Close the front of the robot's body with a cover that also carries its battery. Datum: the centre of the body's rim, y up.

- Rim: 154 × 95 mm, corner radius 3; opening 148 × 89 mm. Four 8 mm bosses at (±68.5, ±39), 1.5 mm below the rim, take 2.9 mm tapping screws.
- Battery: 116 × 51 × 14.5 mm, 220 g, taped to the inside. Screw tips inside the body reach up to y = -37.5, and the pack must not slide onto them.
- The battery's plug, 11 × 7 × 15 mm, is tied down above the pack with a 2.5 mm cable tie.
- Charging socket, also above the pack: 12 mm neck with flats 11 mm apart, flange 13.8 × 2 mm that mustn't stand out, 14 mm nut behind.

The cover stays on for walking and charging, and comes off for service. One a year, for indoor use.

One print in ABS can hold everything this cover has to carry, with no tool to pay for. It lies on its outside face, so lip, fence and saddle grow upward, and only the socket's recess needs support.

The plate is 2.5 mm thick. A 1.5 mm lip enters the opening with 0.3 mm to spare all round and places the lid before the screws go in.

The battery sits 9 mm below the middle, which leaves room above it for plug and socket. Its lower edge is then at y = -34.5, 3 mm above the screw tips. Tape alone could creep, so a fence 4 mm high surrounds the pack with 0.75 mm of play.

The socket's flange lies in a recess 2.25 mm deep, just below the surface. A 21 mm boss behind it leaves a 2.5 mm panel for the nut to clamp, and flats in the hole stop the socket turning. The plug rests on a small saddle with a tunnel for its tie.

The part in build123d (millimetres):

```python
"""Lid. Outside on z = 0; a lip pilots it in the box, a fence locates the battery, a saddle takes its plug and a boss the charging socket"""

from build123d import *

M3_CLEAR = 3.4
BOX_W = 154
BOX_H = 95
BOX_WALL = 3
BOX_R = 3
LID_LIP = 1.5
BOSS_D = 8
BOSS_INSET = 8.5
BOSSES = [(x * (BOX_W / 2 - BOSS_INSET), y * (BOX_H / 2 - BOSS_INSET)) for x in (-1, 1) for y in (-1, 1)]
LID_T = 2.5
CELL_D, CELLS, BATTERY_W = 14.5, 8, 51  # AA cells side by side in shrink film
BATTERY_Y = -9  # low on the lid, to leave room above for plug and socket, yet clear of the screw tips in the body
PLUG = (13, 9, 27)  # Tamiya-type battery plug
PLUG_BACK = (PLUG[0] - 2, PLUG[1] - 2, 15)  # the body of the battery's half
SADDLE_AT, SADDLE_L, SADDLE_H, SADDLE_TUNNEL = (-5, 29), 10, 3.5, (3.5, 1.5)  # that half is tied to the lid
JACK_AT, JACK_BOSS, JACK_RECESS, JACK_PANEL = (-42, 29), 21, 2.25, 2.5  # charging socket, sunk in the lid
JACK_NECK = 12
JACK_FLATS = 11
JACK_FLANGE = 13.8
ON_FLOOR = (Align.CENTER, Align.CENTER, Align.MIN)


def jack_neck(plane, play=0):
    """Two flats keep the charging socket from turning."""
    with BuildSketch(plane) as sketch:
        Circle((JACK_NECK + play) / 2)
        Rectangle(2 * JACK_NECK, JACK_FLATS + play, mode=Mode.INTERSECT)
    return sketch.sketch


lip_w, lip_h = BOX_W - 2 * BOX_WALL - 0.6, BOX_H - 2 * BOX_WALL - 0.6
fence_w, fence_h = CELLS * CELL_D + 1.5, BATTERY_W + 1.5
with BuildPart() as lid:
    with BuildSketch():
        RectangleRounded(BOX_W, BOX_H, BOX_R)
    extrude(amount=LID_T)
    chamfer(lid.edges().group_by(Axis.Z)[0], 0.5)
    with BuildSketch(Plane.XY.offset(LID_T)):
        RectangleRounded(lip_w, lip_h, 2)
        Rectangle(lip_w - 4, lip_h - 4, mode=Mode.SUBTRACT)
        with Locations(*BOSSES):
            Circle(BOSS_D / 2 + 0.5)
    extrude(amount=LID_LIP)
    chamfer(lid.faces().sort_by(Axis.Z)[-1].outer_wire().edges(), 0.5)
    with BuildSketch(Plane.XY.offset(LID_T)):
        with Locations((0, BATTERY_Y)):
            RectangleRounded(fence_w + 4, fence_h + 4, 2)
            Rectangle(fence_w, fence_h, mode=Mode.SUBTRACT)
    extrude(amount=4)
    with Locations((*SADDLE_AT, LID_T)):
        Box(SADDLE_L, PLUG_BACK[0], SADDLE_H, align=ON_FLOOR)
        Box(SADDLE_TUNNEL[0], PLUG_BACK[0], SADDLE_TUNNEL[1], align=ON_FLOOR, mode=Mode.SUBTRACT)
    with Locations(JACK_AT):
        Cylinder(JACK_BOSS / 2, JACK_RECESS + JACK_PANEL, align=ON_FLOOR)
        Cylinder(JACK_FLANGE / 2 + 0.3, JACK_RECESS, align=ON_FLOOR, mode=Mode.SUBTRACT)
    extrude(jack_neck(Plane(Pos(JACK_AT)), 0.4), JACK_RECESS + JACK_PANEL, mode=Mode.SUBTRACT)
    with Locations(*BOSSES):
        Hole(M3_CLEAR / 2)

result = lid.part
```
